Two places in a small gear train should share one compound gear, so we need 200,000 a year for 100,000 toys. Each runs on a fixed 2 mm steel pin, greased.

Heights are from the boss that the gear rests on. A second boss lies above, at 6.7 mm.
- Driven by: a 12-tooth pinion, 13.5 mm away, whose teeth cover 3.25 to 7.1 mm in both places. The reduction is 3.5.
- Drives, in the first place: the next copy's large wheel, 13.5 mm away, between 0.9 and 3.4 mm.
- Drives, in the second place: a nylon gear of 60 teeth, 18 mm away, between 0.4 and 3.4 mm.

All teeth are module 0.5 at 20 degrees. Pinions are shifted by +0.3 module, wheels by -0.3. The second place is the harder one: 5.3 N at the teeth of the 60-tooth gear, at about 200 rpm. The first turns at about 720 rpm.

The distances settle the teeth. A reduction of 3.5 from 12 teeth gives a wheel of 42, and 18 mm to a 60-tooth gear leaves a pinion of 12. The same pinion meets the next copy's wheel at 13.5 mm, so one mould serves both places.

Acetal suits small greased gears on steel pins, and moulding gives both rows of teeth and the bore without cutting. The worst tooth carries 5.3 / (3 x 0.5 x 0.3) = 12 MPa, which acetal takes easily.

The pinion is 4 mm high and lies below, so the wheel starts 0.6 mm above the top of the gear that it drives. The wheel is 2.5 mm high, 6.5 mm in all, with 0.2 mm of end play. The bore is 2.15 mm. Because its play on the pin lets the gears move apart, the wheel's teeth have an addendum of 1.1 module. All teeth come off one core, since the wheel is at one end.

The part in build123d (millimetres):

```python
"""Step gear."""

from math import acos, cos, degrees, pi, radians, sin, tan
from build123d import *

DRAFT = 1
MODULE, PRESSURE, THINNING, SHIFT = 0.5, 20, 0.05, 0.3
PINION_ADDENDUM, WHEEL_ADDENDUM = 1, 1.1  # long teeth stay in mesh over the play of the pins
PINION_TEETH = 12
WHEEL_TEETH = 42
PINION_H = 4
WHEEL_H = 2.5
PIN_BORE = 2.15
ON = (Align.CENTER, Align.CENTER, Align.MIN)


def onward(start, length, angle):
    return start[0] + length * cos(radians(angle)), start[1] + length * sin(radians(angle))


def peg(d, z0, z1, draft=DRAFT, mode=Mode.ADD):
    """A round boss or hole, d across at z0, that narrows toward z1."""
    far, low = d - 2 * abs(z1 - z0) * tan(radians(draft)), min(z0, z1)
    with Locations((0, 0, low)):
        if draft:
            Cone(*((d / 2, far / 2) if z0 < z1 else (far / 2, d / 2)), abs(z1 - z0), align=ON, mode=mode)
        else:
            Cylinder(d / 2, abs(z1 - z0), align=ON, mode=mode)


def lead_in(d, z, way, size=0.4):
    """Chamfers the mouth of a hole that goes from z up (1) or down (-1)."""
    peg(d + 2 * size, z, z + way * 1.5 * size, 45, Mode.SUBTRACT)


def gear_outline(teeth, shift, addendum):
    """Involute teeth, the first on +x."""
    pitch, pressure = MODULE * teeth / 2, radians(PRESSURE)
    base, root, tip = pitch * cos(pressure), pitch - MODULE * (addendum + 0.35 - shift), pitch + MODULE * (addendum + shift)
    at_base = (pi * MODULE / 2 + 2 * shift * MODULE * tan(pressure) - THINNING) / (2 * pitch) + tan(pressure) - pressure
    low = max(base, root)
    flank = [(r, degrees(at_base - tan(acos(base / r)) + acos(base / r))) for r in (low, (low + tip) / 2, tip)]
    edges = []
    for middle in (360 * k / teeth for k in range(teeth)):
        sides = [[onward((0, 0), r, middle + side * a) for r, a in flank] for side in (-1, 1)]
        feet = [onward((0, 0), root, middle + a) for a in (-flank[0][1], flank[0][1], 360 / teeth - flank[0][1])]
        edges += [Edge.make_three_point_arc(*side) for side in sides] + [Edge.make_line(sides[0][-1], sides[1][-1]), Edge.make_line(feet[1], feet[2])]
        if low > root:
            edges += [Edge.make_line(foot, side[0]) for foot, side in zip(feet, sides)]
    return Face(Wire(edges))


def toothed(teeth, shift, z, height, addendum=WHEEL_ADDENDUM):
    extrude(Pos(0, 0, z) * gear_outline(teeth, shift, addendum), height, dir=(0, 0, 1))


with BuildPart() as gear:
    toothed(PINION_TEETH, SHIFT, 0, PINION_H, PINION_ADDENDUM)
    toothed(WHEEL_TEETH, -SHIFT, PINION_H, WHEEL_H)
    peg(PIN_BORE, 0, PINION_H + WHEEL_H, 0, Mode.SUBTRACT)
    lead_in(PIN_BORE, 0, 1, 0.3)

result = gear.part
```
